- Holds the thumb still while two powered fingers press on it.
- Fixed to the outer face of a nylon wall 3 mm thick. Datum: the front one of two 2.1 mm holes; the second lies 10 mm behind it, on a line parallel to the thumb.
- Thumb: 20 mm across. Its axis lies 4 mm from that line, toward the fingers, and 10 mm in from the wall's outer face.
- It may be held anywhere from 10 to 35 mm ahead of the datum; the wall ends at 10 mm.
- The fingers push it across its length, away from them and parallel to the wall, with up to 33 N.
- The thumb slides in lengthwise. Skin contact all day.
- Yearly need: 100.

A strip can be both ring and bracket. A stem lies along the wall, and its front end rolls round the thumb, all from one laser-cut blank.

The ring is 20 mm inside and wraps 300°. The fingers push the thumb into the far side of this open hook: 33 N × 10.5 mm = 0.35 N m. In a strip 9 mm wide and 1 mm thick that is 230 MPa, enough to bend soft stainless for good. Spring-hard 301 comes back, and it needs no coating on the skin.

The stem is 7 mm wide and 36 mm long. The push runs parallel to its plane, so it bends on edge: 33 N × 24 mm at the front hole gives about 100 MPa. The push also lies 10.5 mm off that plane, and so twists the stem with 0.35 N m: about 160 MPa of shear. Together that is 300 MPa at most, which spring-hard 301 carries. The band climbs square over the thumb, then winds forward at 15°. Corners are rounded and the piece is polished for the skin.

CAD program (CadQuery, mm):

```python
"""Thumb band.

X runs forward along the thumb, Y toward the fingers, Z in from the wall, whose outer face is at Z = 1.
The datum, the front hole, is at (-20, -4).
"""

import math
import cadquery as cq

BAND_T = 1  # spring strip
THUMB_R = 10
THUMB_W = 9
THUMB_WRAP = 300
THUMB_SKEW = 15
STEM_L = 36
STEM_W = 8
STEM_RIVETS = (-20, -30)
SMALL_RIVET_HOLE = 2.1
SKEW_R = 30  # where the band turns forward
TIP_L = 2.5  # flat beyond the bend

STEM_HOLES = [(x, -STEM_W / 2) for x in STEM_RIVETS]

skew = math.radians(THUMB_SKEW)
allowance = math.radians(THUMB_WRAP) * (THUMB_R + 0.5 * BAND_T)
crest = allowance * 90 / THUMB_WRAP
axis_z = BAND_T + THUMB_R


def front_edge(y):
    """X of the band's front edge at y along the flat blank."""
    leg = SKEW_R * math.tan(skew / 2)
    if y <= crest - leg:
        return 0
    if y < crest + leg * math.cos(skew):
        return SKEW_R - math.sqrt(SKEW_R**2 - (y - crest + leg) ** 2)
    return (y - crest) * math.tan(skew)


def section(share):
    """The strip's cross section at that share of the bend."""
    x = front_edge(allowance * share)
    turn = math.radians(THUMB_WRAP * share)
    corners = [(x - THUMB_W, axis_z), (x, axis_z), (x, THUMB_R), (x - THUMB_W, THUMB_R)]
    return cq.Wire.makePolygon(
        [cq.Vector(px, r * math.sin(turn), axis_z - r * math.cos(turn)) for px, r in corners], close=True
    )


def thumb_band(steps=12):
    """A stem, and a band that climbs square over the thumb and then winds forward round it."""
    stem = (
        cq.Workplane("XY")
        .polyline([(0, 0), (0, -STEM_W), (-STEM_L, -STEM_W), (-STEM_L, -1), (-THUMB_W, -1), (-THUMB_W, 0)])
        .close()
        .extrude(BAND_T)
        .edges("|Z and (<X or <Y)")
        .fillet(3)
        .edges(cq.selectors.NearestToPointSelector((-THUMB_W, -1, BAND_T / 2)))
        .fillet(0.8)
    )
    holes = cq.Workplane("XY").pushPoints(STEM_HOLES).circle(SMALL_RIVET_HOLE / 2).extrude(BAND_T)

    wrap = cq.Solid.makeLoft([section(k / steps) for k in range(steps + 1)])

    root, end = front_edge(allowance), front_edge(allowance + TIP_L)
    tip = (
        cq.Workplane("XY")
        .polyline([(root - THUMB_W, 0), (root, 0), (end, TIP_L), (end - THUMB_W, TIP_L)])
        .close()
        .extrude(BAND_T)
        .edges("|Z and >Y")
        .fillet(1.5)
        .rotate((0, 0, axis_z), (1, 0, axis_z), THUMB_WRAP)
    )
    return stem.cut(holes).union(cq.Workplane(obj=wrap)).union(tip)


result = thumb_band()
```
